A robot arm's turret turns with the case of a slewing reducer. Something must carry the turret above that case and keep the two on one axis.

Heights are from the upper face of the reducer's flange:

- Flange: 258 mm across, with twelve 9 mm holes on a 236 mm circle. M8 screws of grade 10.9 come up through them.
- The reducer's body, 203.94 mm across, rises 20 mm above the flange.
- The turret's underside is at 43 mm. It has a centring recess 212 mm across and 4 mm deep, and twelve M8 threads in line with the flange's holes.
- Cables pass up the middle.
- Loads: 2 kN of weight, 1,200 N m of tilting, and up to 2,300 N m of twist in a hard stop.
- The outside is in view, and gets dust and splashes.

Needed: 120 a year.

Two round parts must be joined coaxially across 43 mm, so this is a plain ring turned from thick 6061-T6 tube. Aluminium is stiff enough at this section and does not rust, so it needs no paint.

The bore is 204 mm and centres on the reducer's body. At the top a 3 mm spigot, 0.06 mm under the turret's 212 mm recess, centres the turret; the recess is 4 mm deep, so the flat faces meet first. The outside is 258 mm, flush with the reducer. That leaves a wall of 27 mm, with room for the screws.

Twelve 9 mm holes let the M8 screws clamp flange, ring and turret in one stack. At about 24 kN each, friction holds 12 × 24 × 0.15 × 0.118 = 5.1 kN m, over twice the twist. Tilting adds 4 × 1,200 / (12 × 0.236) = 1.7 kN to the worst screw, far below its preload.

The model, in CadQuery:

```python
"""Waist ring."""

import cadquery as cq

CLEAR = {3: 3.4, 4: 4.5, 5: 5.5, 6: 6.6, 8: 9, 10: 11, 12: 13.5}  # ISO 273, medium
SLIP = 0.06  # play of pilots and bonded seats
WAIST_OUTER = 258
WAIST_PCD = 236
WAIST_SCREWS = 12
WAIST_SCREW = 8
WAIST_BODY = 204
WAIST_RING = 43

body = WAIST_BODY / 2
outer = WAIST_OUTER / 2
pilot = (WAIST_BODY + 8 - SLIP) / 2

ring = (
    cq.Workplane("XZ")
    .polyline([
        (body, 0),
        (outer, 0),
        (outer, WAIST_RING),
        (pilot, WAIST_RING),
        (pilot, WAIST_RING + 3),
        (body, WAIST_RING + 3),
    ])
    .close()
    .revolve(360, (0, 0, 0), (0, 1, 0))
)

# square outer corners are chamfered, the foot of the pilot stays sharp
ring = (
    ring.edges("%CIRCLE")
    .filter(lambda e: abs(e.radius() - pilot) > 0.01 or e.Center().z > WAIST_RING + 1)
    .chamfer(0.8)
)

screws = (
    cq.Workplane("XY")
    .polarArray(WAIST_PCD / 2, 180 / WAIST_SCREWS, 360, WAIST_SCREWS)
    .circle(CLEAR[WAIST_SCREW] / 2)
    .extrude(WAIST_RING)
)

result = ring.cut(screws)
```
